Please design the earthed metal anchor in the underside of an epoxy bushing body. Its flat seat is the datum.

- An M8 bolt enters on the axis and reaches 14.4 mm deep.
- Two 8 mm steel pins, 24 mm apart across the axis, are held 10 mm deep and stand out into the steel bracket below.
- The body's underside lies 0.5 mm above the seat. Its collar is 76 mm across.
- A live insert at up to 125 kV ends 50.5 mm above the seat on the same axis. At least 20 mm of epoxy must stay between the two.

A connector plug puts 81 N m through the body into this part and on into the pins. A hanging cable adds 21 N m of tipping. Shear in the epoxy should stay under 10 MPa.

Bolt and pins fix the width. The pins' outer edges lie 16 mm from the axis, so a 36 mm seat leaves 2 mm of metal outside them. Tipping of 21 N m over the seat's 18 mm radius asks about 1.2 kN of the bolt, which is little for an M8.

The thread is full for 15.5 mm, 1 mm more than the bolt reaches. The hole's point ends at 22.2 mm, so a length of 25 mm keeps the end closed. It also leaves 25.5 mm of epoxy to the live insert. The end is rounded to 10 mm to keep the field low.

Torque goes through a knurled band 40 mm across and 8 mm long: 81,000 / (π × 40 × 8 × 20) = 4.0 MPa. The band stands behind a plain 36 mm neck, so the epoxy also keys it against pull.

It is free-cutting brass turned from bar. The pin seats are reamed to 7.99 mm for a press fit.

CAD program (OpenSCAD, mm):

```openscad
// Base insert.

$fn = 96;

eps = 0.01;

EDGE_BREAK = 0.3;
DRILL_POINT = 140;  // degrees
TAP_LEAD = 2.5;     // pitches that a tap runs past the full thread
BASE_D = 36;
BASE_L = 25;
BASE_DOME_R = 10;
// a diamond-knurled band keys it against torque and pull
BAND_D = 40;
BAND_AT = 6;
BAND_L = 8;
BAND_RAMP = 1;
BASE_DEPTH = 15.5;
BASE_DRILL = 6.8;
BASE_DRILL_DEPTH = 21;
PIN_PITCH = 24;     // pins pass the plug's torque from the base insert to the steel bracket below
BOLT_D = 8;
BOLT_PITCH = 1.25;
PIN_SEAT = 7.99;
PIN_SEAT_L = 11;

function point_length(drill) = drill / 2 / tan(DRILL_POINT / 2);

// A blind thread along +z, with its chamfer, the tap's lead and the drill's point.
module tapped_hole(d, pitch, depth, drill, drill_depth) {
    reach = depth + TAP_LEAD * pitch;
    rotate_extrude()
        polygon([
            [0, -eps],
            [d / 2 + EDGE_BREAK, -eps],
            [d / 2 + EDGE_BREAK, 0],
            [d / 2, EDGE_BREAK],
            [d / 2, reach],
            [drill / 2, reach],
            [drill / 2, drill_depth],
            [0, drill_depth + point_length(drill)]
        ]);
}

// Neck, knurled band and dome.
module base_blank() {
    neck = BASE_D / 2;
    band = BAND_D / 2;
    steps = $fn / 4;
    rotate_extrude()
        polygon(concat(
            [
                [0, BASE_L],
                [0, 0],
                [neck, 0],
                [neck, BAND_AT - BAND_RAMP],
                [band, BAND_AT],
                [band, BAND_AT + BAND_L]
            ],
            [for (i = [0 : steps])
                let (a = 90 * i / steps)
                [neck - BASE_DOME_R + BASE_DOME_R * cos(a),
                 BASE_L - BASE_DOME_R + BASE_DOME_R * sin(a)]]
        ));
}

difference() {
    base_blank();
    tapped_hole(BOLT_D, BOLT_PITCH, BASE_DEPTH, BASE_DRILL, BASE_DRILL_DEPTH);
    for (y = [-PIN_PITCH / 2, PIN_PITCH / 2])
        translate([0, y, -eps])
            cylinder(d = PIN_SEAT, h = PIN_SEAT_L + eps);
}
```
